A 300 W strip heater, 51 mm wide and 8 mm thick, gives its heat to a vacuum oven's wall only where it is pressed flat, and this part does the pressing, at up to 320 °C. Three M6 studs, 75 mm apart on the heater's centre line, rise 25 mm from the chamber wall, and the heater's outer face is 11 mm from that wall; measured from the middle stud, the heater runs from 104.5 mm above to 136.5 mm below, and its terminal posts begin 123.5 mm below. A soft insulation block must rest on the part without being pierced by the studs, down to 100 mm below the middle stud. There are four heaters in an oven, so 2,400 parts a year.

Three nuts press at three points, and the brace has to spread that along the strip. A flat bar would bow between the studs, so it is a channel of 2 mm 304, 55 mm wide with 14 mm legs. Its second moment of area is about 2,250 mm⁴, against 37 for a flat strip of the same width and thickness. Laser cutting and two folds make it, and 304 stands 320 °C uncoated.

The web lies on the heater. After the 4 mm outside radii, 47 mm of its width is flat, nearly the whole strip. The legs point away from the wall, and their edges come to 11 + 14 = 25 mm, level with the stud ends. The insulation block rests on them and isn't pierced.

At 200 mm long, the brace takes in all three studs with 25 mm beyond the outer ones, and stops 23.5 mm short of the live terminals. The holes are 7 mm, for M6.

The model, in FreeCAD:

```python
"""Heater brace."""

import FreeCAD as App
import Part
from FreeCAD import Vector

CLOSE_HOLE = {5: 5.5, 6: 7, 8: 8.2}
BRACE_W, BRACE_L, BRACE_H, BRACE_T = 55, 200, 14, 2
BRACE_STUDS = [(0, k * 75) for k in (-1, 0, 1)]


def rounded_block(w, l, h, z, r):
    """A block centred on the z axis, standing at z, its two long bottom edges rounded."""
    block = Part.makeBox(w, l, h, Vector(-w / 2, -l / 2, z))
    edges = [e for e in block.Edges
             if abs(e.CenterOfMass.y) < 1e-6 and abs(e.CenterOfMass.z - z) < 1e-6]
    return block.makeFillet(r, edges)


def trough(w, l, h, t, r):
    """A U along y, sized outside, with folds of inside radius r: its web lies at z = 0, its legs end at h."""
    outside = rounded_block(w, l, h, 0, r + t)
    inside = rounded_block(w - 2 * t, l + 2, h, t, r)
    return outside.cut(inside)


def holes(places, d, depth=4):
    """Cutters for holes square to the XY plane, that deep to each side."""
    return [Part.makeCylinder(d / 2, 2 * depth, Vector(x, y, -depth)) for x, y in places]


part = trough(BRACE_W, BRACE_L, BRACE_H, BRACE_T, BRACE_T)
part = part.cut(holes(BRACE_STUDS, CLOSE_HOLE[6]))

result = part
Part.show(result)
```
